- A frame for a washable cleaning cloth, pushed onto a turning wheel and pulled off by hand.
- Heights from the glass, z = 0; radii from the wheel's axis.
- Cloth: 3 mm thick, wraps under and round the frame; its elastic hem closes to radius 53 at z = 8 to 11.
- An equal covered disc turns 145 mm away, and the two must not touch.
- Wheel: rim radius 49.6 outside and 47.5 inside, lower edge z = 4.2 with a 0.4 mm chamfer outside, top z = 11.3 with a 0.6 mm chamfer. It has 48 gaps, 2 mm wide, radius 41 to 44.5, under a web at z = 8.6 that runs out to the rim. Below z = 5.8 the gaps' walls spread at 38 degrees, so that the teeth between them point downward.
- The machine's underside is at z = 13 and sinks slightly under suction.
- Torque 2.1 N m at worst, either way. Push on below 20 N; pull off 20 to 40 N.
- Wet cloth, repeated changes. 200,000 a year.

Frequent changes by hand call for hooks that bend without tiring, so I mould the frame in ABS with the hooks in one piece. Five clips, about 0.9 mm thick and 5 mm wide, bend by 0.4 mm at 6.9 mm from the root, a strain of roughly 1.2%. A 30 degree lead-in lets them on; I estimate 15 N on and 27 N off, to be tested. Windows under the barbs let the mould form them without stripping.

The outside radius is 69 mm: with 3 mm of cloth it makes 72, leaving 1 mm between the discs. A rounded rim spares the cloth, and a 1.2 mm floor with 20 ribs joins it to the collar that centres on the wheel.

Torque goes through 24 pointed dogs, 1.7 mm thick, which find a gap at any angle. At 43 mm radius the worst torque is 2 N a dog. Collar and clips end at z = 11.8, clear of the sinking underside.

CAD program (CadQuery, mm):

```python
"""Pad ring. A clip bends by 0.4 at 7 from its root, a strain of 1.15%; the ring goes on with 15 N and comes off with 27 N."""

import math
import cadquery as cq

PAD_R = 72
RIB_DRAFT = 0.6
SHUT_OFF = 3.5  # the lean of an opening's edge where the mould's halves shut on each other
ROOT_R = 0.6  # where walls, ribs and bosses stand on a floor
CLOTH_T = 3
PAD_H = 11
RING_R, RING_BORE_R, RING_COLLAR_R, RING_COLLAR_T, RING_RIBS = PAD_R - CLOTH_T, 45, 49.75, 1.7, 20
RING_TOP_Z = CLOTH_T + 1.2
RING_COLLAR_Z, RING_GAP_Z, RING_GAP_ANGLE = 11.8, 9, 36  # the collar is cut down round each clip
CLIPS, CLIP_W, CLIP_T, CLIP_BARB, CLIP_SLIT = 5, 5, 0.9, 0.55, 2
CLIP_TOP_Z, CLIP_LAND, CLIP_LEAD_IN = RING_COLLAR_Z, 0.15, 30  # level with the collar, so that the clips clear the machine's underside as suction draws it down
DOGS, DOG_T, DOG_RADII, DOG_TOP_Z = 24, 1.7, (42.3, 47), 8.3  # the ring's pointed driving teeth
WHEEL_R = 49.6
WHEEL_RIM_Z, WHEEL_RAMP = 11.3, 0.6  # the clips bear on this chamfer
CROWN_TEETH = 2 * DOGS
POINT_ANGLE = 38


def bar(x0, x1, width, z0, z1):
    """A straight rib along +x, carried from z0 to z1 and narrowing by the draft on its way."""
    plane = cq.Plane((0, 0, z0), (1, 0, 0), (0, 0, z1 - z0))
    return cq.Workplane(plane).center((x0 + x1) / 2, 0).rect(x1 - x0, width).extrude(abs(z1 - z0), taper=RIB_DRAFT)


def around(body, count, first=0):
    turned = [body.rotate((0, 0, 0), (0, 0, 1), first + 360 * k / count).val() for k in range(count)]
    return cq.Workplane(obj=cq.Compound.makeCompound(turned))


def edges_at(part, z):
    """The edges that lie level at that height."""
    return part.edges().filter(lambda edge: all(abs(edge.positionAt(t).z - z) < 1e-4 for t in (0, 0.4, 1)))


def off_axis(edge):
    """How far the edge's middle lies from the z axis."""
    middle = edge.positionAt(0.5)
    return math.hypot(middle.x, middle.y)


def radial(points, r0, r1):
    """A (width, height) profile, mirrored about its middle and carried along +x from r0 to r1."""
    section = points + [(-y, z) for y, z in points[::-1] if y]
    return cq.Workplane("YZ", origin=(r0, 0, 0)).polyline(section).close().extrude(r1 - r0)


def sector(points, angle):
    """A (radius, height) profile turned through an angle, centred on +x."""
    turned = cq.Workplane("XZ").polyline(points).close().revolve(angle, (0, 0, 0), (0, 1, 0))
    return turned.rotate((0, 0, 0), (0, 0, 1), -angle / 2)


CATCH_Z = WHEEL_RIM_Z - WHEEL_RAMP - (RING_COLLAR_R - WHEEL_R)  # where the wheel's chamfer meets the clip
CLIP_LEAN = 0.15  # the draft of a clip, over its length


def clip_sector(points):
    """A (radius, height) profile between a clip's two sides, which lean; it is CLIP_W wide at half its height."""
    lean, middle = math.tan(math.radians(SHUT_OFF)), (RING_TOP_Z + CLIP_TOP_Z) / 2
    sides = radial([(CLIP_W / 2 - (z - middle) * lean, z) for z in (CLOTH_T - 1, CLIP_TOP_Z + 1)], RING_BORE_R, RING_R)
    return sector(points, math.degrees(2 * CLIP_W / RING_COLLAR_R)).intersect(sides)


def clip_windows():
    """The steel that forms the underside of each barb comes up through these, and leans where it shuts on the core; the wheel's rim covers them."""
    bore, tip_z, tip_r = RING_COLLAR_R, CATCH_Z + CLIP_BARB, RING_COLLAR_R - 1.05
    foot_r = tip_r - (tip_z - CLOTH_T) * math.tan(math.radians(SHUT_OFF))
    return around(clip_sector([(foot_r, CLOTH_T), (bore + CLIP_LEAN, CLOTH_T), (bore, CATCH_Z), (bore - CLIP_BARB, tip_z), (tip_r, tip_z)]), CLIPS)


bead, bore, tip_z = PAD_H / 2 - CLOTH_T, RING_COLLAR_R, CATCH_Z + CLIP_BARB
back, lead_z = bore + RING_COLLAR_T, RING_COLLAR_Z - 0.5


def lean(z):
    return (z - RING_TOP_Z) * math.tan(math.radians(RIB_DRAFT))


ring = (
    cq.Workplane("XZ")
    .moveTo(RING_R - bead, CLOTH_T)
    .threePointArc((RING_R, PAD_H / 2), (RING_R - bead, PAD_H - CLOTH_T))
    .lineTo(RING_R - bead - lean(PAD_H - CLOTH_T), RING_TOP_Z)
    .lineTo(back + lean(RING_COLLAR_Z), RING_TOP_Z)
    .lineTo(back, RING_COLLAR_Z)
    .lineTo(bore + 0.45, RING_COLLAR_Z)
    .lineTo(bore + lean(lead_z), lead_z)
    .lineTo(bore, RING_TOP_Z)
    .lineTo(RING_BORE_R, RING_TOP_Z)
    .lineTo(RING_BORE_R, CLOTH_T)
    .close()
    .revolve(360, (0, 0, 0), (0, 1, 0))
)
rib = bar(back + 1.5, RING_R - bead + 0.3, 1.3, RING_TOP_Z, PAD_H - CLOTH_T - 0.1)
ring = ring.union(around(rib, RING_RIBS, 9))

gap = sector([(bore - 1, RING_GAP_Z), (back + 1, RING_GAP_Z), (back + 1, RING_COLLAR_Z), (bore - 1, RING_COLLAR_Z)], RING_GAP_ANGLE)
slot = bar(bore - 1, back + 0.8, CLIP_W + 2 * CLIP_SLIT, RING_GAP_Z, RING_TOP_Z)
ring = ring.cut(around(gap, CLIPS)).cut(around(slot, CLIPS))
ring = edges_at(ring, RING_TOP_Z).filter(lambda edge: off_axis(edge) > WHEEL_R).fillet(ROOT_R)  # roots of collar, ribs and bead

spine, land_z = bore + CLIP_T, tip_z + CLIP_LAND
mouth = bore - CLIP_BARB + (CLIP_TOP_Z - land_z) * math.tan(math.radians(CLIP_LEAD_IN))
clip = clip_sector([(bore, RING_TOP_Z), (spine + CLIP_LEAN + 0.5, RING_TOP_Z), (spine + CLIP_LEAN, RING_TOP_Z + 0.5), (spine, CLIP_TOP_Z), (mouth, CLIP_TOP_Z),
                    (bore - CLIP_BARB, land_z), (bore - CLIP_BARB, tip_z), (bore, CATCH_Z)])
ring = ring.union(around(clip, CLIPS)).cut(clip_windows())

eave_z = DOG_TOP_Z - DOG_T / 2 / math.tan(math.radians(POINT_ANGLE))
dog = radial([(DOG_T / 2 + 0.04, CLOTH_T), (DOG_T / 2, eave_z), (0, DOG_TOP_Z)], DOG_RADII[0] - 1, DOG_RADII[1] + 1)
dog = dog.intersect(bar(*DOG_RADII, 2 * DOG_T, CLOTH_T, DOG_TOP_Z))
ring = ring.union(around(dog, DOGS, 180 / CROWN_TEETH))

result = ring
```
